- What it does: runs parallel to a toy robot's leg and keeps the foot level as the leg swings 8 degrees each way, 1.3 times a second.
- Upper pivot: a fixed 3 mm steel rod. Lower pivot: a 2 mm steel pin in the foot, 55.5 mm below. Both lie 8 mm behind the leg's own pivots.
- Datum across the robot: the foot's middle. The foot's two cheeks have their inner faces 5.2 mm either side of it. At the rod, the strut belongs between 2 and 5 mm on the inner side.
- The leg's hub on the hip axle leaves 4.3 mm of radius round the rod.
- Load: 20 N fore or aft at the floor, 14 mm below the lower pivot, which gives 35 N along the strut, push or pull.
- On the line, the rod enters the upper eye blind, from the inner side.
- One per leg, the same piece for both: 400,000 a year.

Moulded acetal runs on steel pins without bushes, so the strut is one piece with plain bores of 3.1 and 2.1 mm.

Push is the hard case. The bar is 3.6 × 2.7 mm, and treated as hinged at both ends it buckles at about π² × 2,600 × 5.9/55.5² = 49 N, against 35. In pull, the upper eye has (6 - 3.1) × 2.7 mm beside the rod, less the lead-in: 7.3 mm², or 4.8 MPa. The eyes are 6 mm across, which clears the leg's hub by 1.3.

The bar has to sit to one side of the foot's middle, so the lower eye carries a 4.4 mm sleeve across to the far cheek. It leaves 0.55 mm of total play and stops the strut from leaning on its pin.

The upper eye has a 0.7 mm lead-in, because the rod finds it out of sight. Turned half round, the same piece fits the other leg.

The model, in OpenSCAD:

```openscad
// Strut. With the leg it makes a parallelogram, which keeps the foot level. One piece for both sides, about its lower pin, x = 0 in the middle of the foot.

$fn = 96;

CORE_DRAFT = 0.8;
FAR = 24;  // well past both ends of a bore
HIP_Z = 69.5;
ANKLE_Z = 14;
FOOT_X = 24;
CHEEK_IN = 5.2;
PIN_D = 2;
RUN = 0.1;
ROD_D = 3;
STRUT_X = [19.2, 21.9];

length = HIP_Z - ANKLE_Z;
near = STRUT_X[0] - FOOT_X;
far = STRUT_X[1] - FOOT_X;
eps = 0.01;


// Round peg from start to end; d at the start, closing in by the taper. Its root sinks in by eps.
module peg(d, start, end, taper) {
    slope = tan(taper);
    translate([0, 0, start - eps])
        cylinder(h = end - start + eps, r1 = d / 2 + eps * slope, r2 = d / 2 - (end - start) * slope);
}


// Through bore with a chamfer at its near mouth.
module bore(d, lead) {
    translate([0, 0, -FAR])
        cylinder(h = 2 * FAR, d = d);
    translate([0, 0, near - eps])
        cylinder(h = lead + 2 * eps, r1 = d / 2 + lead + eps, r2 = d / 2 - eps);
}


module outline() {
    for (y = [0, length])
        translate([0, y])
            circle(ROD_D);
    translate([-1.8, 0])
        square([3.6, length]);
}


// Drawn flat, then stood up: y becomes z, and the thickness runs along x.
rotate([90, 0, 90])
    difference() {
        union() {
            translate([0, 0, near])
                linear_extrude(far - near)
                    outline();
            peg(4.4, far, CHEEK_IN - 0.15, CORE_DRAFT);
        }
        bore(PIN_D + RUN, 0.3);
        translate([0, length, 0])
            bore(ROD_D + RUN, 0.7);
    }
```
